- A small release shaft: it carries a prop that holds back a charged spring, and turns 13° to let it go.
- Datum: front face of the rear plate, depths forward; angles anticlockwise from the right, seen from the front.
- Bushes: 10 mm bore from -8 to 0 mm, 12 mm bore from 82 to 90 mm. A sheet closes the rear hole.
- Four hubs, each 8 mm wide with a 12 mm bore, start at 23.5 mm (the prop), 42, 90.5 and 100 mm. The last two go on after the front plate. Each is fixed by a 3 mm cross pin: the prop's at 14°, the others at 90°, 0° and 90°.
- The prop pushes on the shaft along 104°: 280 N at rest, and a blow of 3 kN each time the spring is charged.
- Turning takes up to 2 N m. End play: a few tenths.
- 10,000 operations; 800 a year.

The blow decides the steel. It lands 31.5 mm from the rear bearing in a span of 90 mm: 3,000 × 31.5 × 58.5 / 90 = 61 N m. On 12 mm that is about 360 MPa, too near the limit of plain bar, so I take quenched and tempered 42CrMo4. The prop's pin hole runs square to the blow, along the neutral axis, where it costs almost no strength.

The weak spot is the second hub's pin hole. It lies within 14° of the blow's line, and so cuts the most loaded fibres. The moment there is still 3,000 × 31.5 × 40 / 90 = 42 N m, and the hole leaves a section modulus of only 98 mm³: about 430 MPa, and roughly twice that at the hole's edge. Quenched and tempered 42CrMo4 of this size yields at about 900 MPa, so it holds, with little to spare; plain bar would yield there.

The shaft is turned at both ends from 16 mm bright bar. The middle keeps its full 16 mm from 50 to 81.7 mm. Its rear shoulder sets the second hub's place, and its front one stops 0.3 mm short of the front plate. At the rear, the step down to the 10 mm journal leaves the same 0.3 mm.

The front end is 12 mm thick and runs to 110 mm, 2 mm past the last hub. All four 3 mm holes are drilled in one jig, since they set the arms' angles to each other.

The part in FreeCAD (millimetres):

```python
"""Closing shaft."""

import FreeCAD as App
import Part
from FreeCAD import Vector
from math import acos, atan2, cos, degrees, dist, radians, sin


def polar(radius, angle, centre=(0, 0)):
    return centre[0] + radius * cos(radians(angle)), centre[1] + radius * sin(radians(angle))


def heading(a, b):
    return degrees(atan2(b[1] - a[1], b[0] - a[0]))


PLAY = 0.05  # running fit, off the shaft
GAP = 0.5  # between neighbours on one pin
END_FLOAT = 0.3  # of a release shaft, at each end
EDGE = 0.3  # chamfer on a shoulder
PLATE_T = 8
PLATE_GAP = 82
FRONT_D = PLATE_GAP + PLATE_T
ARM_T = 8
ARM_PIN = 3
REAR_JOURNAL = 10
RELEASE_D = 12
PROP_D = 23.5
ARM_D = FRONT_D + GAP
OUTER_ARM_D = 100
RING_ARM_D = 42
CAM_AXIS = (-8, 235)
TRIP_D = 16
CLOSE_AXIS = (50, 160)
STOP_ROLLER_ORBIT = 38
STOP_ROLLER_ANGLE = heading(CAM_AXIS, CLOSE_AXIS) + degrees(acos(STOP_ROLLER_ORBIT / dist(CAM_AXIS, CLOSE_AXIS)))
STOP_ROLLER = polar(STOP_ROLLER_ORBIT, STOP_ROLLER_ANGLE, CAM_AXIS)
PROP_ANGLE = heading(CLOSE_AXIS, STOP_ROLLER)
CLOSE_HUBS = [(PROP_D, PROP_ANGLE + 90), (RING_ARM_D, 90), (ARM_D, 0), (OUTER_ARM_D, 90)]


def half_section(points):
    """A face through (radius, z), to revolve about z."""
    corners = [Vector(r, 0, z) for r, z in points]
    return Part.Face(Part.makePolygon(corners + corners[:1]))


def stepped(steps, start=0, lead=0.5, edge=0):
    """The half section of a shaft from (diameter, up to z), with a chamfer at each end; with edge, also on its open shoulders."""
    radii, end = [d / 2 for d, z in steps], steps[-1][1]
    points = [(0, start), (radii[0] - lead, start), (radii[0], start + lead)]
    for k, (d, z) in enumerate(steps[:-1]):
        before, after = radii[k:k + 2]
        if edge and before == max(radii[:k + 1]) < after - 2 * edge:
            points += [(before, z), (after - edge, z), (after, z + edge)]
        elif edge and after == max(radii[k + 1:]) < before - 2 * edge:
            points += [(before, z - edge), (before - edge, z), (after, z)]
        else:
            points += [(before, z), (after, z)]
    return half_section([*points, (radii[-1], end - lead), (radii[-1] - lead, end), (0, end)])


def cross_hole(diameter, z, angle=90, length=60):
    """The drill through the shaft's axis, for a pin."""
    direction = Vector(*polar(1, angle), 0)
    return Part.makeCylinder(diameter / 2, length, Vector(0, 0, z) - direction * (length / 2), direction)


def release_shaft_section(arm_depth):
    """Its thick middle starts in front of the arm at this depth."""
    return stepped([(REAR_JOURNAL - PLAY, END_FLOAT), (RELEASE_D - PLAY, arm_depth + ARM_T), (TRIP_D, PLATE_GAP - END_FLOAT),
                    (RELEASE_D - PLAY, OUTER_ARM_D + ARM_T + 2)], GAP - PLATE_T, edge=EDGE)


shaft = release_shaft_section(RING_ARM_D).revolve(Vector(0, 0, 0), Vector(0, 0, 1), 360)
for depth, angle in CLOSE_HUBS:
    shaft = shaft.cut(cross_hole(ARM_PIN, depth + ARM_T / 2, angle))

result = shaft
Part.show(result)
```
